- Carries heat from the underside of a circuit board to a metal cover, and presses the board up against its seats.
- Gap: 0.8 mm nominal, 0.7 to 0.9 with the board's thickness tolerance.
- Flat land on the cover: 13 mm along the module, 16.5 mm across.
- The hot chips sit on the board's other side, over about 3.2 x 5.8 mm near the middle of the land; copper planes spread their heat.
- Heat: up to 1.4 W, with at most 2 K lost across the gap.
- The board's ground must stay insulated from the cover.
- Laid in by hand, with no glue; up to 90 °C.
- 200,000 a year.

The gap varies by 0.2 mm, so the pad must be soft, and it must insulate. Ceramic-filled silicone sheet of 5 W/mK does both, and its own tack holds it during assembly.

At 1.0 mm thick it is squeezed by 0.1 mm in the widest gap and 0.3 in the narrowest, so it always touches and always pushes the board up. An area of 12 x 13 mm is well beyond the chips, to use the heat spread in the copper, and stays inside the land. Its resistance is 0.0008/(5 x 156e-6) = 1.0 K/W, so 1.4 W costs 1.4 K.

A plain rectangle is die-cut from sheet with little waste. The corners have a 0.5 mm radius.

CAD program (OpenSCAD, mm):

```openscad
// Thermal pad.

$fn = 96;

pad_l = 12;
pad_w = 13;
pad_t = 1;
cut_r = 0.5;

linear_extrude(height = pad_t)
    offset(r = cut_r)
        square([pad_l - 2 * cut_r, pad_w - 2 * cut_r], center = true);
```
